A robot's wrist head hangs on the output of its bend reducer. This part joins the two and carries one side of a small gear train.

Datum: the reducer's output face and axis; x toward the tool, z up.
- Output: eight M4 threads on a 44 mm circle, the first at 22.5°, a 25 mm bore, a 4 mm pin hole at x = −22.
- The gear housing's joint face lies at 8 mm. Its M4 screws: three through this part into the housing, at (104, 37), (104, −35), (68, −35), and four from the housing into this part, at radius 31.5, at 100°, 155°, 205° and 260°. Dowels, 4 mm: (−31, 0), (86, −30).
- An 8 mm shaft on the axis has a 16 × 5 mm bearing and an 18 × 5 mm seal.
- Idler pin, 6 mm, at (41.1, 8.7).
- Pinion bearing, 26 × 8 mm, flush with the joint face at (82.2, 17.5), with a 0.2 mm shim and an end screw behind it.
- The forearm's face lies 3 mm behind the datum. At full bend its edge comes within 15.4 mm of the pinion's axis.
- An M5 grease port behind the pinion, and an origin mark on the rim at x = −38, opposite the forearm's.
- Peak torque 34 N m. 400 a year.

The gears' centres have to hold, so every seat on the gear side is cut in one set-up. That favours milling from aluminium 6061 plate over a casting; a second set-up does the reducer side. The origin mark in the rim is drilled in a third.

The plate is 8 mm thick, as the joint face asks. The pinion's bearing and shim need 8.2 mm, and its screw more, so a round boss stands out behind them. It steps down from 34 to 29 mm before it passes the forearm's face. At full bend, 15.4 − 14.5 leaves only about 0.9 mm to the forearm's edge, which has to be checked on the first parts.

A 4 mm spigot centres the plate in the reducer and houses the shaft seal. A diamond pin clocks it, so the pin's distance from the axis need not be exact. At 34 N m each of the eight screws has 34/(8 × 0.022) ≈ 190 N to hold by friction. The plate is tumbled and painted, with the seats, the threads, the counterbores under the screw heads and both joint faces masked, since paint under the screws' grip would creep and loosen them.

CAD program (FreeCAD, mm):

```python
"""Wrist plate. The bend axis is y: the reducer's output face lies at y = -57, and the gear side looks toward +y."""

import FreeCAD as App
import Part
from FreeCAD import Vector
import math

LEAD_IN = 0.5  # chamfer at the mouth of every seat
GRIP = 0.02
SHIM = 0.2
M4_CLEARANCE = 4.5
M4_COUNTERBORE = (8, 4.4)  # diameter, depth
DRILL_POINT = 0.18  # height of a 140 degree point, in diameters
RIGHT, LEFT = Vector(0, -1, 0), Vector(0, 1, 0)


def polar(radius, angle, centre=(0, 0)):
    return centre[0] + radius * math.cos(math.radians(angle)), centre[1] + radius * math.sin(math.radians(angle))


def circle_of(count, diameter, start=0, centre=(0, 0)):
    return [polar(diameter / 2, start + 360 * k / count, centre) for k in range(count)]


def at(spot, y):
    return Vector(spot[0], y, spot[1])


def rounded(before, corner, after, radius):
    """The start, middle and end of the arc that rounds a corner."""
    a, b = (before - corner).normalize(), (after - corner).normalize()
    half = a.getAngle(b) / 2
    reach = radius / math.tan(half)
    middle = corner + (a + b).normalize() * (radius / math.sin(half) - radius)
    return corner + a * reach, middle, corner + b * reach


def boss(d, start, end, spot=(0, 0), edge=0):
    """A round boss that stands out toward -y, with a chamfer at its end."""
    body = Part.makeCylinder(d / 2, start - end, at(spot, start), RIGHT)
    if edge:
        body = body.makeChamfer(edge, [e for e in body.Edges if abs(e.CenterOfMass.y - end) < 0.01])
    return body


def hole(place, into, d, depth):
    """A drilled hole with its point below the depth."""
    shank = Part.makeCylinder(d / 2, depth + 0.5, place - into * 0.5, into)
    point = Part.makeCone(d / 2, 0, DRILL_POINT * d, place + into * depth, into)
    return shank.fuse(point)


def clear(place, into, through):
    """A clearance hole for an M4 screw, with a counterbore for its head."""
    d, depth = M4_COUNTERBORE
    head = Part.makeCylinder(d / 2, depth + 0.5, place - into * 0.5, into)
    return hole(place, into, M4_CLEARANCE, through + 0.5).fuse(head)


def recess(place, into, d, depth, fit=False):
    """A round recess with a flat floor. A fit is finished to H7 and has a lead-in."""
    r = d / 2
    if not fit:
        return Part.makeCylinder(r, depth, place, into)
    mouth = Part.makeCone(r + LEAD_IN, r, LEAD_IN, place, into)
    return mouth.fuse(Part.makeCylinder(r, depth - LEAD_IN, place + into * LEAD_IN, into))


BEAM_INNER = -60
J5_OUTPUT = -57
J5_OUTPUT_SCREWS = circle_of(8, 44, 22.5)
SMALL_BEARING = (8, 16, 5)
J6_SHAFT_D = 8
SMALL_SHOULDER = 13.5
J5_PILOT = 25
J5_PILOT_H = 4
J5_DOWEL = polar(22, 180)
PLATE_INNER = -49
WRIST_R = 38
BARREL_R = 43
BARREL_TOP = 52
BARREL_END = 112
TRAIN_ANGLE = 12
GEAR_DISTANCE = (24 + 60) / 2  # module 1
IDLER_AT = polar(GEAR_DISTANCE, TRAIN_ANGLE)
PINION_AT = polar(GEAR_DISTANCE, TRAIN_ANGLE, IDLER_AT)
PINION_BEARING = (10, 26, 8)
PINION_SHOULDER = 22
PINION_REAR = PLATE_INNER - PINION_BEARING[2]
PINION_BOSS_D, PINION_BOSS_END, PINION_STEP_D, PINION_STEP_END = 29, BEAM_INNER - 9, 34, BEAM_INNER + 1
J6_SHAFT_SEAL = (J6_SHAFT_D, 18, 5)
WRIST_CORNERS = [(BARREL_TOP, -BARREL_R, 20), (BARREL_END, -BARREL_R, 5), (BARREL_END, BARREL_R + 3, 5), (BARREL_TOP - 16, BARREL_R + 3, 20)]  # u, v, radius
CASE_SCREWS = [polar(31.5, angle) for angle in (100, 155, 205, 260)]
PLATE_SCREWS = [(104, 37), (104, -35), (68, -35)]
WRIST_DOWELS = [(-31, 0), (86, -30)]
THICKNESS = PLATE_INNER - J5_OUTPUT

WRIST_PLATE_FEATURES = {
    "Reducer screws": [clear(at(spot, PLATE_INNER), RIGHT, THICKNESS) for spot in J5_OUTPUT_SCREWS],
    "Shaft bearing seat": [recess(at((0, 0), PLATE_INNER), RIGHT, SMALL_BEARING[1], SMALL_BEARING[2], True)],
    "Way of the shaft": [recess(at((0, 0), PLATE_INNER - SMALL_BEARING[2]), RIGHT, SMALL_SHOULDER, 3)],
    "Pinion bearing seat": [recess(at(PINION_AT, PLATE_INNER), RIGHT, PINION_BEARING[1], PINION_BEARING[2] + SHIM, True)],
    "Room for the pinion's screw": [recess(at(PINION_AT, PINION_REAR - SHIM), RIGHT, PINION_SHOULDER, 5)],
    "Seal seat": [recess(at((0, 0), J5_OUTPUT - J5_PILOT_H), LEFT, J6_SHAFT_SEAL[1], J6_SHAFT_SEAL[2], True)],
    "Idler pin": [hole(at(IDLER_AT, PLATE_INNER), RIGHT, 6, 10)],
    "Dowels": [hole(at(spot, PLATE_INNER), RIGHT, 4 - GRIP, 10) for spot in WRIST_DOWELS],
    "J5 dowel": [hole(at(J5_DOWEL, J5_OUTPUT), LEFT, 4 - GRIP, 10)],
    "Case screws": [hole(at(spot, PLATE_INNER), RIGHT, 4, 9.5) for spot in CASE_SCREWS],
    "Barrel screws": [clear(at(spot, J5_OUTPUT), LEFT, THICKNESS) for spot in PLATE_SCREWS],
    "Grease port": [hole(at(PINION_AT, PINION_BOSS_END), LEFT, 5, 8.5)],
    "J5 origin mark": [hole(Vector(-WRIST_R, (PLATE_INNER + J5_OUTPUT) / 2, 0), Vector(1, 0, 0), 2, 1.5)],
}

# The plate, with its corners rounded
arc_start, arc_end = at(polar(WRIST_R, 96), PLATE_INNER), at(polar(WRIST_R, 264), PLATE_INNER)
points = [arc_end] + [at((u, v), PLATE_INNER) for u, v, _ in WRIST_CORNERS] + [arc_start]
edges = [Part.Arc(arc_start, Vector(-WRIST_R, PLATE_INNER, 0), arc_end).toShape()]
last = arc_end
for before, corner, after, (_, _, radius) in zip(points, points[1:], points[2:], WRIST_CORNERS):
    start, middle, end = rounded(before, corner, after, radius)
    edges += [Part.LineSegment(last, start).toShape(), Part.Arc(start, middle, end).toShape()]
    last = end
edges.append(Part.LineSegment(last, arc_start).toShape())
plate = Part.Face(Part.Wire(edges)).extrude(RIGHT * THICKNESS)

plate = plate.multiFuse([
    boss(PINION_STEP_D, J5_OUTPUT, PINION_STEP_END, PINION_AT),
    boss(PINION_BOSS_D, J5_OUTPUT, PINION_BOSS_END, PINION_AT, 1),
    boss(J5_PILOT - GRIP, J5_OUTPUT, J5_OUTPUT - J5_PILOT_H, edge=LEAD_IN),  # spigot in the reducer's output
]).removeSplitter()

for cutters in WRIST_PLATE_FEATURES.values():
    plate = plate.cut(cutters)

result = plate.removeSplitter()
Part.show(result)
```
